This part closes the inner side of an exoskeleton's right thigh, toward the wearer's leg. Distances are inward from the thigh's mid-plane, ahead of or behind its axis, and down from the hip.
- Frame: a plate face 44 mm inward, with M4 threads 14 ahead, at 165 and 388 down.
- Two outer shells end 59.5 mm inward. Their edges have 11.8 mm sockets, 2 mm deep, with M4 inserts flush with their floors at: 64 ahead, 108 down; 50 behind, 130 down; 74 behind, 340 down; 60 ahead, 410 down.
- Those shells are long and may be a few tenths of a millimetre out of place.
- A hexagonal strap post, 17 mm across flats, passes through 13 ahead, 298 down.
- It stiffens the shells' free edges and takes rubbing and knocks.
- Five a year, in a contrasting colour. The longest piece we can make is about 350 mm.

Most of the panel is a flat sheet that lies 60 mm inward, just off the shells' edges. I make it 6 mm thick because it has to hold those edges straight. Toward the rear it bends inward into a wing.

It is printed in PETG, filled and painted. Its length is 349 mm, from 77 to 426 down, which uses what the machine gives.

Two 14 mm posts stand on the frame's plate and locate the panel. At the shells' edges, four 11 mm spigots enter the 11.8 mm sockets, and their holes are 5 mm for M4. The play lets each shell find its place before the screws clamp it, so the scatter of long prints does no harm. The two rear spigots start from the wing and are longer.

A 21 mm hole clears the strap post, whose corners measure 19.6 mm, so strap pull goes into the frame and not into the panel.

The part in CadQuery (millimetres):

```python
"""Right thigh panel."""

from math import sin, tan
import cadquery as cq

CLEARANCE_D = 4.5
CAP_HEAD_D = 7  # ISO 4762
POST_D = 14
POST_FLOOR = 4

PLATE_T = 8
ANCHOR_HALF = 28
THIGH_FACE = ANCHOR_HALF + 2 * PLATE_T
THIGH_COVER_HOLES = [(14, -165), (14, -262), (14, -388)]  # y, z in the frame's plate; this panel uses the first and the last, at -y (ahead)
PANEL_X, PANEL_T = -60, 6  # the red inner panels close the leg shells here
THIGH_HEM = [(-110, -446), (-48, -446, 10), (-22, -420, 20), (4, -416, 20), (35, -398), (110, -353)]
THIGH_PANEL_ROWS = [(-426, -65, 41, -61, 69), (-372, -72, 44, -63, 78), (-340, -83, 40, -66, 84), (-240, -92, 28, -88, 98), (-160, -83, 26, -74, 76), (-76, -65, 22, -61, 40)]
STRAP_AT = (13, -298)
STRAP_POST_FLATS = 17
EDGE_X = PANEL_X + 2.5
EDGE_SPIGOT_D = 11
EDGE_HOLE_D = 5
THIGH_EDGE_SPOTS = [(-64, -108), (50, -130), (74, -340), (-60, -410)]  # y, z


def outline(workplane, corners):
    """A polygon through (u, v) or, with a rounded corner, (u, v, radius); the first corner is sharp."""
    points = [cq.Vector(*c[:2]) for c in corners]
    path = workplane.moveTo(*corners[0][:2])
    for k, corner in enumerate(corners[1:], 1):
        here = points[k]
        if len(corner) == 2:
            path = path.lineTo(here.x, here.y)
            continue
        radius = corner[2]
        back = (points[k - 1] - here).normalized()
        on = (points[(k + 1) % len(points)] - here).normalized()
        half = back.getAngle(on) / 2
        start = here + back * (radius / tan(half))
        middle = here + (back + on).normalized() * (radius / sin(half) - radius)
        end = here + on * (radius / tan(half))
        path = path.lineTo(start.x, start.y).threePointArc((middle.x, middle.y), (end.x, end.y))
    return path.close()


def pins(d, start, end, spots):
    """Round bars along x, from start to end, at each (y, z)."""
    return cq.Workplane("YZ", origin=(start, 0, 0)).pushPoints(spots).circle(d / 2).extrude(end - start)


# the bent panel, trimmed to its side view
sections = [
    outline(
        cq.Workplane("XY", origin=(0, 0, z)),
        [(PANEL_X, front), (PANEL_X, bend), (x, y, 1.5), (x - PANEL_T, y, 1.5), (PANEL_X - PANEL_T, bend), (PANEL_X - PANEL_T, front)],
    ).val()
    for z, front, bend, x, y in THIGH_PANEL_ROWS
]
side = outline(cq.Workplane("YZ"), [*THIGH_HEM, (110, -77), (-110, -77)]).extrude(-120)
panel = cq.Workplane(obj=cq.Solid.makeLoft(sections, True)).intersect(side)

# screw posts to the frame's plate
post_spots = [(-y, z) for y, z in (THIGH_COVER_HOLES[0], THIGH_COVER_HOLES[2])]
post_floor = -THIGH_FACE - POST_FLOOR
panel = (
    panel.union(pins(POST_D, PANEL_X - 1, -THIGH_FACE, post_spots))
    .cut(pins(CAP_HEAD_D + 1, post_floor - 60, post_floor, post_spots))
    .cut(pins(CLEARANCE_D, post_floor - 1, -THIGH_FACE, post_spots))
)

# opening for the strap post
panel = panel.cut(pins(STRAP_POST_FLATS + 4, PANEL_X - PANEL_T, PANEL_X, [(-STRAP_AT[0], STRAP_AT[1])]))

# edge spigots
for y, z in THIGH_EDGE_SPOTS:  # the rear ones stand on the wing
    panel = panel.union(pins(EDGE_SPIGOT_D, PANEL_X - (8.5 if y > 0 else 1), EDGE_X, [(y, z)]))
edge_floor = EDGE_X - POST_FLOOR
panel = (
    panel.cut(pins(CAP_HEAD_D + 1, edge_floor - 20, edge_floor, THIGH_EDGE_SPOTS))
    .cut(pins(EDGE_HOLE_D, edge_floor - 1, EDGE_X, THIGH_EDGE_SPOTS))
)

result = panel.mirror("YZ")
```
